Lower body of a small toy rover, used dry; 60,000 a year. Millimetres from the floor under the rear axle's middle: x right, y forward, z up.

- Deck: meets at z 22, 43 wide, y −18 to 92.5. Four 2 mm screws from below at x ±14.5, y 35.5 and 68; tail loops, 4 wide inside, at x ±18.9. Two caps, 4.2 wide, at x ±19 to ±21.4, reach down to z 15.6 and close the rear bearings over the axle.
- Rear axle: 2.5 journals at z 15, bearings out to x ±23.5, fitted with its 20.7 gear (x −18.3 to −13.2).
- Front wheels, free, pushed on by a child: y 79.5, z 15. Bore 6.8, narrowing to 5.2 between x 24.5 and 27.5; hub from x 22.7 to 29.3.
- Gear pins 1.5 × 12 from x −19.8, at y 8.9 and 17.9; N20 motor at y 26.9; all z 23.8.
- AAA cell along y, middle y 62.5, z 21.3, loaded from below; sprung contacts; M2 door nut at x 10, y 80.
- Battery door, 1.2 thick, underside z 14.6, flush with the body's: y 33.6 to 88.6, 12.5 wide, 24.2 at the finger scoops. A tongue 7 wide laps over the body's floor back to y 30.9; the M2 screw holds the front, in a lobe 7.3 wide that reaches out to x 13.7, with a boss 6.4 in diameter up to z 17.2.
- Circuit board: underside z 21.7, screw at x 2.3, y −7.
- Load: 37 N on the rear axle, 13 N on the front wheels.

Axle, gears and motor must go in ready assembled, so I make an open tub whose saddles all face up. It is injection moulded in ABS with 1.2 mm walls and 1 degree of draft; a slide on each side frees the rear bearing bosses.

The axle drops into saddles 2.62 wide, 0.12 over its journals. Its load pushes it up, so the deck's caps carry that, not the saddles; each side wall has a gap 5 mm wide for its cap. The gear hangs below the floor, so a drum of 12.9 mm radius encloses it and ends 2.1 mm above the ground.

Each front wheel snaps on to a split pin, 6.6 mm at the root and 5 mm at the end. The taper spreads the bending along the prongs. Their barbs stand out 0.42 mm and close by 0.32 to pass the 5.2 bore. The slot is upright, so the wheel load bends the prongs across their full height.

The cell bay opens downward, with a finger scoop on each side. Two ribs 4.2 mm apart admit only the cell's plus pip. Wells reach from the floor almost up to the rim for the case screws, and a hexagonal pocket holds the nut.

The model, in CadQuery:

```python
"""Chassis."""

from math import cos, radians, sin, sqrt, tan
import cadquery as cq

SIDES = (-1, 1)  # left, right
WALL = 1.2
DRAFT, LEAST_DRAFT = 1, 0.6
LEAD_IN = 0.3
PILOT, SCREW_HOLE, BOSS_D = 1.6, 2.3, 4.4  # for 2 mm thread-forming screws
WHEEL_R = 15
AXLE_Z = WHEEL_R
WHEELBASE = 79.5
HUB_R = 3.2
MARK_DEPTH = 0.3
AXLE_BORE = 2.62
BEARING_X = 23.5  # outer ends of the rear bearings
CAP_X, CAP_W, CAP_Z, CAP_PLAY = 18.85, 4.2, AXLE_Z + 0.6, 0.4
STUB_D, STUB_ROOT_D, STUB_TAPER, STUB_SHOULDER, STUB_TIP = 5, 6.6, (24.2, 27.2), 22.4, 31.8
STUB_SLOT, BARB_X = (1.2, 1.7), 29.6  # the slot's width at its root and at the tip
STUB_SECTION = [(20.5, 0), (20.6, 4.2), (STUB_SHOULDER, 4.2), (STUB_SHOULDER, STUB_ROOT_D / 2 + LEAD_IN), (STUB_SHOULDER + LEAD_IN, STUB_ROOT_D / 2),
                (STUB_TAPER[0], STUB_ROOT_D / 2), (STUB_TAPER[1], STUB_D / 2), (BARB_X, STUB_D / 2), (BARB_X, 0)]
BARB_SECTION = [(BARB_X, 0), (BARB_X, STUB_D / 2), (BARB_X + 0.4, STUB_D / 2), (STUB_TIP, 1.9), (STUB_TIP, 0)]
BARB_SHIFT = 0.42  # each half's barb is the pin's round, moved out; closed, both pass the wheel's bore
STUB_RIB = (16.5, 20.7, 20.5)  # its ends and its top
HALF_W, TAIL_Y, NOSE_Y, CORNER_R = 21.5, -18, 92.5, 2.8
FLOOR_Z = 14.6
SEAM_Z = 22
INNER_FLOOR = FLOOR_Z + WALL
FLOOR_EDGE = 1.6
RAMP = [(TAIL_Y - 0.1, 21.2), (TAIL_Y + 0.7, 19), (TAIL_Y + 2.6, 17.8), (-4.5, FLOOR_Z)]  # the floor rises to the tail, and rounds into it
DRUM_R, DRUM_X = 12.9, (-21.3, -11.1)
TUNNEL_R, TUNNEL_GROOVES, GROOVE_DEPTH = 4.2, (9, 14.4), 0.35
SADDLE_R, SADDLE_X = 5.7, 16.5  # the right rear bearing's housing
FLANK_PAD = (WHEELBASE - 4.4, WHEELBASE + 4.4, 22.1)
LUG_X, LUG_W = 18.9, 3.3
LUG = [(TAIL_Y + 1.4, 18.7), (-20.7, 18.7), (-20.7, 20.6), (-19.2, SEAM_Z), (TAIL_Y + 1.4, SEAM_Z)]
LUG_POCKET = (1.3, 1.3, -19.1, 19.9)  # width, length, y, floor
CASE_SCREWS = [(s * 14.5, y) for s in SIDES for y in (35.5, 68)]
WELL_D, WELL_ROOF = 4.8, 1.4
LOCATORS = (29, 48, 86)  # tabs that centre the deck
LOCATOR = (1.2, 3, 1.6)
LEAD_GRIP = (11.5, 12, 25, 2)  # a fork in the chassis pinches the motor's pair: x, y, z and gap
MODULE = 0.5
PINION_TEETH, IDLER_TEETH, LAST_PINION_TEETH, AXLE_TEETH = 8, 28, 10, 40
IDLER_CENTRES = MODULE * (PINION_TEETH + IDLER_TEETH) / 2
AXLE_CENTRES = MODULE * (LAST_PINION_TEETH + AXLE_TEETH) / 2
TRAIN_Z = 23.8
SECOND_Y = sqrt(AXLE_CENTRES**2 - (TRAIN_Z - AXLE_Z) ** 2)
FIRST_Y = SECOND_Y + IDLER_CENTRES
MOTOR_Y = FIRST_Y + IDLER_CENTRES
PIN_D = 1.5
PIN_L = 12
PIN_X = -19.8
BAY_X = (-18.3, -9.3)  # the idlers run between these two walls
GEAR_WALL, GEAR_WALL_TOP = 1.6, TRAIN_Z + PIN_D / 2 + 0.05
MOTOR_D = 12
MOTOR_FLATS = 10
MOTOR_L = 15
MOTOR_BOSS = (4, 1)
MOTOR_X = BAY_X[1] + GEAR_WALL + 0.2
CRADLE_X = (-4.5, 4.5)
CELL_L = 44.3
CELL_Y = 62.5
CELL_BAY = (11.3, 51, 26.8)  # width, length, height of its roof; its end walls stop the leaves before they yield
ROOF_Z = CELL_BAY[2] + WALL
SCOOP, SCOOP_Y, SCOOP_Z = (23, 11), 53, 23.5  # room for a fingertip on each side of the cell
KEY_GAP, KEY_Y = 4.2, CELL_Y + 21  # only the cell's pip passes between two ribs to the plus leaf
KEY = [(KEY_Y, CELL_BAY[2] + 0.3), (KEY_Y + 0.08, 19.4), (KEY_Y + 1.9, 16.4), (KEY_Y + 5, 16.4), (KEY_Y + 5, CELL_BAY[2] + 0.3)]
POLE_MARK, POLE_MARK_AT = (5, 1), 17  # plus and minus, sunk into the bay's roof
CONTACT_T, CONTACT_W, CONTACT_R = 0.3, 3.8, 0.9
CONTACT_LEG = 5.8
CONTACT_BENDS = (97, 42)
CONTACT_BITE = 0.1
CONTACT_PEG = 2
CONTACT_PEG_AT = 8
CONTACT_WINDOW = (CONTACT_W + 0.2, 3.7)  # keeps the leaf square; a boss of the deck clamps its foot, which springs with it up to there
DOOR_HALF, DOOR_Y, DOOR_PLAY = 6.4, (33.4, 89.1), 0.15
DOOR_TONGUE_W = 7
DOOR_TONGUE_TOP = 17.15
DOOR_SCREW = (10, 80)
DOOR_LOBE = 7.6
DOOR_BOSS = (6.4, 17.2)
NUT_AF, NUT_H, NUT_Z = 4, 1.6, 20.2  # ISO 4032 M2
BOARD_Z = 21.7
BOARD_SCREW, BOARD_PEG, BOARD_PEG_D = (2.3, -7), (0.8, -13.5), 2
BOARD_RIBS = [(-7.6, -16.9, -5.5), (16.2, -9.5, -6.5)]  # x and ends


def level(z):
    """Level plane: x and y."""
    return cq.Workplane("XY", origin=(0, 0, z))


def side(x):
    """Plane along the rover: y and z, its normal to the right."""
    return cq.Workplane("YZ", origin=(x, 0, 0))


def patch(z, x, y, width, length, height, taper=0, radius=0):
    """A block on a level rectangle round (x, y); it narrows away from z with a positive taper."""

    def section(inset):
        sketch = cq.Sketch().rect(width - 2 * inset, length - 2 * inset)
        return sketch.vertices().fillet(radius - inset) if radius else sketch

    base = cq.Workplane("XY", origin=(x, y, z))
    if height > 0 and taper >= 0:
        return base.placeSketch(section(0)).extrude(height, taper=taper)
    end = section(abs(height) * tan(radians(taper)))
    return base.placeSketch(section(0), end.moved(cq.Location(cq.Vector(0, 0, height)))).loft()


def slab(z, x0, x1, y0, y1, height, taper=0, radius=0):
    return patch(z, (x0 + x1) / 2, (y0 + y1) / 2, abs(x1 - x0), abs(y1 - y0), height, taper, radius)


def posts(plane, centres, diameter, length, taper):
    """Round posts with draft."""
    r = diameter / 2
    post = cq.Solid.makeCone(r, r - abs(length) * tan(radians(taper)), abs(length), cq.Vector(0, 0, 0), cq.Vector(0, 0, length))
    return plane.pushPoints(centres).eachpoint(lambda loc: post.moved(loc), True)


def discs(z, centres, diameter, height):
    return level(z).pushPoints(centres).circle(diameter / 2).extrude(height)


def trough(x, y, z, radius, rise, length):
    """A half round below (y, z) whose sides rise with draft."""
    flare = rise * tan(radians(2 * DRAFT))
    return (
        side(x)
        .moveTo(y - radius, z)
        .threePointArc((y, z - radius), (y + radius, z))
        .lineTo(y + radius + flare, z + rise)
        .lineTo(y - radius - flare, z + rise)
        .close()
        .extrude(length)
    )


def dowel(at, length, diameter):
    """A plain locating pin with its lead-in; its root reaches into the piece."""
    r = diameter / 2
    return (
        cq.Workplane("XZ", origin=at)
        .polyline([(0, -0.4), (r, -0.4), (r, length - LEAD_IN), (r - LEAD_IN, length), (0, length)])
        .close()
        .revolve(360, (0, 0), (0, 1))
    )


def motor_section(x, play=0):
    return (
        side(x)
        .center(MOTOR_Y, TRAIN_Z)
        .circle(MOTOR_D / 2 + play)
        .extrude(1, both=True)
        .intersect(cq.Workplane("XY", origin=(x, MOTOR_Y, TRAIN_Z)).box(4, 2 * MOTOR_D, MOTOR_FLATS))
    )


def tub(inset):
    """The chassis from outside, or with an inset the room within it."""
    body = slab(SEAM_Z, inset - HALF_W, HALF_W - inset, TAIL_Y + inset, NOSE_Y - inset, FLOOR_Z + inset - SEAM_Z, DRAFT, CORNER_R - inset)
    body = body.faces("<Z").edges().fillet(FLOOR_EDGE - inset)
    ramp = [(y + inset / 3, z + inset) for y, z in RAMP]
    body = body.cut(
        side(0)
        .moveTo(*ramp[0])
        .threePointArc(ramp[1], ramp[2])
        .lineTo(*ramp[3])
        .lineTo(ramp[3][0], 0)
        .lineTo(ramp[0][0], 0)
        .close()
        .extrude(2 * HALF_W, both=True)
    )
    # drum round the axle gear
    drum = trough(-HALF_W, 0, AXLE_Z, DRUM_R - inset, 4.5, HALF_W)
    body = body.union(drum.intersect(slab(SEAM_Z - 2, DRUM_X[0] + inset, DRUM_X[1] - inset, -2 * DRUM_R, 2 * DRUM_R, -SEAM_Z, DRAFT)))
    body = body.union(trough(DRUM_X[1] - 3, 0, AXLE_Z, TUNNEL_R - inset, 2, SADDLE_X - DRUM_X[1] + 5))
    # housing of the right bearing
    housing = trough(0, 0, AXLE_Z, SADDLE_R - inset, 2, HALF_W)
    body = body.union(housing.intersect(slab(AXLE_Z + 2, SADDLE_X + inset, HALF_W - 0.3 - inset, -DRUM_R, DRUM_R, -DRUM_R, DRAFT)))
    if inset:  # the left wall carries the idlers' pins
        body = body.cut(slab(SEAM_Z, -HALF_W, BAY_X[0], SECOND_Y - 2.2, FIRST_Y + 2.2, -SEAM_Z, -LEAST_DRAFT))
    return body


def door_seat():
    return (
        slab(FLOOR_Z, -DOOR_HALF, DOOR_HALF, *DOOR_Y, WALL, radius=0.8)
        .union(patch(FLOOR_Z, 0, SCOOP_Y, *(size + 1.5 for size in SCOOP), WALL, radius=3.7))
        .union(level(FLOOR_Z).center(DOOR_SCREW[0] - DOOR_LOBE / 2, DOOR_SCREW[1]).slot2D(2 * DOOR_LOBE, DOOR_LOBE).extrude(WALL))
    )


def tongue_way():
    """Where the door's tongue passes under the bay's rear wall."""
    half, wall = DOOR_TONGUE_W / 2 + DOOR_PLAY, CELL_Y - CELL_BAY[1] / 2
    return slab(INNER_FLOOR, -half, half, wall - WALL - 0.4, wall + 0.2, DOOR_TONGUE_TOP + DOOR_PLAY - INNER_FLOOR)


def contact_reach():
    """How far the crown of a contact's knee lies inside the start of its first bend."""
    first = radians(CONTACT_BENDS[0])
    mid = CONTACT_R + CONTACT_T / 2
    return -mid * sin(first) - CONTACT_LEG * cos(first) + mid * (1 - sin(first)) + CONTACT_T / 2


CONTACT_Y = CELL_L / 2 + contact_reach() - CONTACT_BITE  # from the middle of the cell to that bend
CONTACT_PEGS = [(0, CELL_Y + s * (CONTACT_Y - CONTACT_PEG_AT)) for s in SIDES]


def cap_slot(s):
    """The gap in a side wall through which the axle drops, and which the deck's cap fills."""
    half = CAP_W / 2 + CAP_PLAY
    return slab(CAP_Z, s * (CAP_X - 0.5), s * (HALF_W + 0.2), -half, half, SEAM_Z - CAP_Z, -DRAFT)


def stub_turning(s, y, section):
    """A section of the front wheel's pin, turned about a line along x."""
    return (
        cq.Workplane("XY", origin=(0, y, AXLE_Z))
        .polyline([(s * x, r) for x, r in section])
        .close()
        .revolve(360, (0, 0), (1, 0))
    )


def stub_slot(s):
    root, tip = (width / 2 for width in STUB_SLOT)
    start, end = STUB_SHOULDER + root + 0.05, STUB_TIP + 0.1
    return (
        cq.Workplane("XY", origin=(0, WHEELBASE, AXLE_Z))
        .moveTo(s * start, -root)
        .threePointArc((s * (start - root), 0), (s * start, root))
        .lineTo(s * end, tip)
        .lineTo(s * end, -tip)
        .close()
        .extrude(STUB_D, both=True)
    )


bed = INNER_FLOOR - 0.5  # ribs and bosses start inside the floor
bay_w, bay_l, bay_top = CELL_BAY
chassis = tub(0).cut(tub(WALL))

# open saddles of the rear bearings, and the two grooves of the axle tunnel
chassis = chassis.union(posts(side(-BEARING_X), [(0, AXLE_Z)], 2 * HUB_R, BEARING_X - HALF_W + 0.9, -DRAFT))
chassis = chassis.union(posts(side(BEARING_X), [(0, AXLE_Z)], 2 * SADDLE_R - 0.6, HALF_W - BEARING_X - 0.9, -DRAFT))
for s in SIDES:
    chassis = chassis.cut(cap_slot(s))
chassis = chassis.cut(trough(-BEARING_X, 0, AXLE_Z, AXLE_BORE / 2, SEAM_Z - AXLE_Z, 2 * BEARING_X))
for x in TUNNEL_GROOVES:
    groove = slab(0, x, x + 1, -SADDLE_R, SADDLE_R, FLOOR_Z - 0.2)
    chassis = chassis.cut(groove.cut(trough(x, 0, AXLE_Z, TUNNEL_R - GROOVE_DEPTH, 2, 1)))

for s in SIDES:
    # split pin for the front wheel, on a pad of the flank
    chassis = chassis.union(slab(AXLE_Z, s * (HALF_W - 1.1), s * FLANK_PAD[2], *FLANK_PAD[:2], SEAM_Z - AXLE_Z, DRAFT))
    chassis = chassis.union(stub_turning(s, WHEELBASE, STUB_SECTION))
    for y in (WHEELBASE - BARB_SHIFT, WHEELBASE + BARB_SHIFT):
        chassis = chassis.union(stub_turning(s, y, BARB_SECTION))
    chassis = chassis.cut(stub_slot(s))
    chassis = chassis.union(slab(STUB_RIB[2], s * STUB_RIB[0], s * STUB_RIB[1], WHEELBASE - 0.5, WHEELBASE + 0.5, bed - STUB_RIB[2], -DRAFT))
    # lug that the deck's loop hooks under
    chassis = chassis.union(side(s * LUG_X).polyline(LUG).close().extrude(LUG_W / 2, both=True))
    chassis = chassis.cut(patch(LUG_POCKET[3], s * LUG_X, LUG_POCKET[2], *LUG_POCKET[:2], 3))
    for y in LOCATORS:
        x = HALF_W - WALL - 0.1
        chassis = chassis.union(slab(SEAM_Z, s * (x - LOCATOR[0]), s * (x + 0.5), y, y + LOCATOR[1], bed - SEAM_Z, -DRAFT))
        chassis = chassis.union(slab(SEAM_Z, s * (x - LOCATOR[0]), s * x, y, y + LOCATOR[1], LOCATOR[2], 3 * DRAFT))

# walls with saddles for the idlers' pins and the motor's boss
chassis = chassis.union(slab(SEAM_Z, PIN_X, BAY_X[0], SECOND_Y - 2.2, FIRST_Y + 2.2, GEAR_WALL_TOP - SEAM_Z))
chassis = chassis.union(slab(GEAR_WALL_TOP, BAY_X[1], BAY_X[1] + GEAR_WALL, SECOND_Y - 2.2, MOTOR_Y + 4.2, bed - GEAR_WALL_TOP, -DRAFT))
for y in (SECOND_Y, FIRST_Y):
    chassis = chassis.union(slab(GEAR_WALL_TOP, BAY_X[1] + 1, PIN_X + PIN_L + 1.1, y - 1.7, y + 1.7, bed - GEAR_WALL_TOP, -DRAFT))
    chassis = chassis.cut(trough(PIN_X, y, TRAIN_Z, PIN_D / 2 + 0.01, 2, PIN_L + 0.1))
chassis = chassis.cut(trough(BAY_X[1] - 1, MOTOR_Y, TRAIN_Z, MOTOR_BOSS[0] / 2 + 0.03, 2, GEAR_WALL + 2))

# motor cradle and end stop
for x in CRADLE_X:
    chassis = chassis.union(patch(TRAIN_Z, x, MOTOR_Y, 1, MOTOR_D + 2.2, bed - TRAIN_Z, -DRAFT))
    chassis = chassis.cut(motor_section(x, 0.05))
chassis = chassis.union(patch(TRAIN_Z - 2.3, MOTOR_X + MOTOR_L + 0.75, MOTOR_Y, 1.1, 6, bed - TRAIN_Z + 2.3, -DRAFT))
x, y, z, gap = LEAD_GRIP
chassis = chassis.union(patch(z + 1.4, x, y, gap + 2 * WALL, WALL, bed - z - 1.4, -DRAFT))
chassis = chassis.cut(patch(z - 0.8, x, y, gap, 2 * WALL, 3))

# cell bay, open below, with windows and pegs for the contacts
chassis = chassis.union(patch(ROOF_Z, 0, CELL_Y, bay_w + 2 * WALL, bay_l + 2 * WALL, bed - ROOF_Z, -DRAFT, 1))
chassis = chassis.union(patch(SCOOP_Z + WALL, 0, SCOOP_Y, *(size + 2 * WALL for size in SCOOP), bed - SCOOP_Z - WALL, -DRAFT, 4.2))
chassis = chassis.union(posts(level(DOOR_BOSS[1] + WALL), [DOOR_SCREW], DOOR_BOSS[0] + 2 * WALL + 0.3, bed - DOOR_BOSS[1] - WALL, -DRAFT))
chassis = chassis.union(posts(level(NUT_Z + NUT_H), [DOOR_SCREW], NUT_AF + 2 * WALL + 0.6, bed - NUT_Z - NUT_H, -DRAFT))
chassis = chassis.cut(patch(bay_top, 0, CELL_Y, bay_w - 0.2, bay_l - 0.2, FLOOR_Z - bay_top, -DRAFT))
chassis = chassis.cut(patch(SCOOP_Z, 0, SCOOP_Y, *SCOOP, FLOOR_Z - SCOOP_Z, -DRAFT, 3))
for s in SIDES:  # ribs that key the plus end, and the pole marks
    rib = side(s * KEY_GAP / 2).polyline(KEY).close().extrude(s * WALL)
    chassis = chassis.union(rib.intersect(slab(KEY[0][1], s * KEY_GAP / 2, s * (KEY_GAP / 2 + WALL), CELL_Y, NOSE_Y, -12, LEAST_DRAFT)))
for s, size in ((-1, POLE_MARK), (1, POLE_MARK), (1, POLE_MARK[::-1])):
    chassis = chassis.cut(patch(bay_top, 0, CELL_Y + s * POLE_MARK_AT, *size, MARK_DEPTH))

# the door's seat, the way for its tongue, and the pocket of its nut
chassis = chassis.cut(door_seat())
chassis = chassis.cut(tongue_way())
chassis = chassis.cut(discs(FLOOR_Z, [DOOR_SCREW], DOOR_BOSS[0] + 2 * DOOR_PLAY, DOOR_BOSS[1] - FLOOR_Z))
chassis = chassis.cut(discs(FLOOR_Z, [DOOR_SCREW], SCREW_HOLE, NUT_Z - FLOOR_Z))
chassis = chassis.cut(level(NUT_Z).center(*DOOR_SCREW).polygon(6, (NUT_AF + 0.1) / cos(radians(30))).extrude(2 * NUT_H))
for s, (x, y) in zip(SIDES, CONTACT_PEGS):
    chassis = chassis.cut(patch(bay_top, x, CELL_Y + s * (bay_l - 0.2 - CONTACT_WINDOW[1]) / 2, *CONTACT_WINDOW, WALL))
    chassis = chassis.union(dowel((x, y, ROOF_Z), 1.3, CONTACT_PEG - 0.1))

# wells for the case screws
chassis = chassis.union(posts(level(SEAM_Z), CASE_SCREWS, WELL_D + 2 * WALL - 0.2, bed - SEAM_Z, -DRAFT))
chassis = chassis.cut(posts(level(SEAM_Z - WELL_ROOF), CASE_SCREWS, WELL_D, -SEAM_Z, -DRAFT))
chassis = chassis.cut(discs(SEAM_Z, CASE_SCREWS, SCREW_HOLE, -WELL_ROOF))

# seats of the board
seats = [posts(level(BOARD_Z), [at], BOSS_D - 0.4, FLOOR_Z - BOARD_Z, -DRAFT) for at in (BOARD_SCREW, BOARD_PEG)]
for x, y0, y1 in BOARD_RIBS:
    seats.append(slab(BOARD_Z, x - 0.5, x + 0.5, y0, y1, FLOOR_Z - BOARD_Z, -DRAFT))
room = tub(WALL / 2)
for seat in seats:
    chassis = chassis.union(seat.intersect(room))
chassis = chassis.cut(discs(BOARD_Z, [BOARD_SCREW], PILOT, -4.6))
chassis = chassis.union(dowel((*BOARD_PEG, BOARD_Z), 1.6, BOARD_PEG_D - 0.1))

result = chassis
```
